This bolt pulls the two jaws of a pipe clamp together and swings aside to open it. It turns on a 2.96 mm pin across a slot 6.6 mm wide in one jaw, whose floor is 6.7 mm from the pin's axis, and drops into an equal slot in the other jaw.

Measured from the pin's axis, a 1 mm washer bears on the second jaw at 18.5 to 21 mm when the clamp is tight, and at up to 34 mm when the user starts the nut. The nut is M5 x 0.8 and 12 mm long, with its mouth countersunk at 90° to 5.6 mm, and must have at least 6 mm engaged even at the start, when the washer still has to clear lips 0.8 mm high. A firm hand produces 2 kN of tension. Service is at -10 to 150 °C with alcohol wiping, and 50,000 are needed a year.

Start with the eye, the smallest section. A round head of 6.3 mm fits the 6.6 mm slot; a 3.1 mm cross hole leaves 12.5 mm², so 2 kN gives 160 MPa. That is well within 23MnB4 tempered to class 8.8.

The head is headed from wire, the thread rolled and the eye drilled; nickel plating follows. The head reaches 4.2 mm to each side of the pin's axis, which leaves 2.6 mm of steel behind the eye. Its chamfered corner swings at about 5 mm radius, clear of the slot's floor at 6.7 mm. A 2 mm cone joins the head to the shank without an undercut.

The 4.4 mm shank is the blank diameter for rolling M5 with room for the nickel. Thread runs from 13.5 mm, well inside the tight nut, to the end at 42.5 mm. At the start the washer clears the lips at 34.8 mm, which puts the nut's face at 35.8 mm; less the chamfered end and the nut's 0.3 mm countersink, 5.9 mm engages, just short of the 6 mm needed. The bolt must be 1 mm longer, with BOLT_L at 43.5 mm, and then 6.9 mm engages. A 0.5 mm chamfer helps the nut on.

CAD program (build123d, mm):

```python
"""Swing bolt."""

from build123d import *

EYE_D = 3.1  # running fit on the pin
THREAD_D = 5
SHANK_D = 4.4  # rolls to 6g, with room for the nickel
BOLT_L, THREAD_START = 42.5, 13.5
HEAD_D, HEAD_HALF_L, CONE_L = 6.3, 4.2, 2  # barrel head inside the jaw's slot
BOLT_CHAMFER = 0.5

with BuildPart() as bolt:
    with BuildSketch(Plane.XZ):
        Polygon((0, -HEAD_HALF_L), (HEAD_D / 2, -HEAD_HALF_L), (HEAD_D / 2, HEAD_HALF_L), (SHANK_D / 2, HEAD_HALF_L + CONE_L),
                (SHANK_D / 2, THREAD_START), (THREAD_D / 2, THREAD_START), (THREAD_D / 2, BOLT_L), (0, BOLT_L), align=None)
    revolve(axis=Axis.Z)
    rims = bolt.edges().filter_by(GeomType.CIRCLE).sort_by(Axis.Z)
    chamfer([rims[0], rims[-1]], BOLT_CHAMFER)
    with Locations(Plane.XZ):
        Hole(EYE_D / 2)

result = bolt.part
```
